A robot vacuum has one of these at each front corner to sweep dirt from the walls towards its mouth: 120,000 a year. Heights count from the floor. The robot's underside is 16 mm up. The heads of the gearmotor's two screws hang 2.4 mm below it, 18 mm from the shaft's axis. The drive shaft ends in a 6 mm square from 14.5 down to 11 mm, tapped M3, and the screw's head is 5.6 mm wide and 2.4 mm high. It turns at 150 rpm with at most 0.12 N m. The shaft stands 24 mm inside the robot's rim. Nylon tufts, 2.4 mm thick at the root, should sweep the floor out to 85 mm from the axis; their free length starts about 50 mm out. The brush hits chair legs and skirting boards all day and winds up hair. The owner changes it with a screwdriver.

It has to bend when it hits a chair leg and still carry stiff bristles. I mould hub and arms in one piece of TPE round three nylon tufts, which sit 6 mm deep in the arms' ends and need no glue.

The arms are 4.6 mm thick. They leave the hub 11.2 mm above the floor and bow down on a radius of 140 mm to about 5 mm, so the tufts meet the floor at a flat angle. At 85 mm the shaft can push with only 0.12 / 0.085 = 1.4 N, which is harmless to furniture.

The hub is 24 mm across, so it stays under the robot, and its top clears the underside by 1.5 mm. The arms have less room: they pass 0.3 mm below the gearmotor's screw heads, so they must not start higher or grow thicker. A 6.1 mm square socket, 3.5 mm deep, takes the torque. The screw's head sits in a recess below, with only 0.4 mm proud, away from hair. A ring-shaped groove keeps the hub's walls thin.

The part in FreeCAD (millimetres):

```python
"""Side brush."""

import FreeCAD as App
import Part
from FreeCAD import Vector
from math import cos, radians, sin

UP = Vector(0, 0, 1)


def turned(*profile):
    """A profile of corners (r, z) revolved about an upright axis."""
    points = [Vector(r, 0, z) for r, z in profile]
    face = Part.Face(Part.makePolygon(points + points[:1]))
    return face.revolve(Vector(0, 0, 0), UP, 360)


def round_rim(solid, rim, radius):
    """Fillet the circular edge that has the radius rim."""
    edges = [e for e in solid.Edges if isinstance(e.Curve, Part.Circle) and abs(e.Curve.Radius - rim) < 1e-4]
    return solid.makeFillet(radius, edges)


BRUSH_ROOT, BRUSH_BOW, BRUSH_DROOP, BRUSH_ARM_D = (9, 11.2), 140, 17, 4.6  # the arms bow down to the floor


def along_brush_arm(angle):
    """The centre and direction of a brush arm, where it has bowed down by angle."""
    a = radians(angle)
    centre = Vector(BRUSH_ROOT[0] + BRUSH_BOW * sin(a), 0, BRUSH_ROOT[1] - BRUSH_BOW * (1 - cos(a)))
    return centre, Vector(cos(a), 0, -sin(a))


def tuft_root():
    centre, direction = along_brush_arm(BRUSH_DROOP)
    return Part.makeCylinder(1.2, 6.2, centre - direction * 6, direction)


def three_around(shape):
    return [shape.rotated(Vector(0, 0, 0), UP, angle) for angle in (0, 120, 240)]


def make_side_brush():
    centre, direction = along_brush_arm(0)
    section = Part.Face(Part.Wire(Part.Circle(centre, direction, BRUSH_ARM_D / 2).toShape()))
    arm = section.revolve(Vector(BRUSH_ROOT[0], 0, BRUSH_ROOT[1] - BRUSH_BOW), Vector(0, 1, 0), BRUSH_DROOP)

    brush = turned((0, 9), (4, 9), (4.2, 7), (11, 7), (12, BRUSH_ROOT[1]), (11.8, 14.5), (0, 14.5))
    brush = round_rim(brush, 11, 1)
    brush = round_rim(brush, 11.8, 0.5)
    brush = brush.multiFuse(three_around(arm)).removeSplitter()
    for root in three_around(tuft_root()):
        brush = brush.cut(root)

    brush = brush.cut(Part.makeBox(6.1, 6.1, 3.5, Vector(-6.1 / 2, -6.1 / 2, 11)))
    brush = brush.cut(turned((6.2, 9), (8.6, 9), (8.8, 14.5), (6, 14.5)))
    brush = brush.cut(Part.makeCylinder(3.3 / 2, 12))
    return brush.removeSplitter()


result = make_side_brush()
Part.show(result)
```
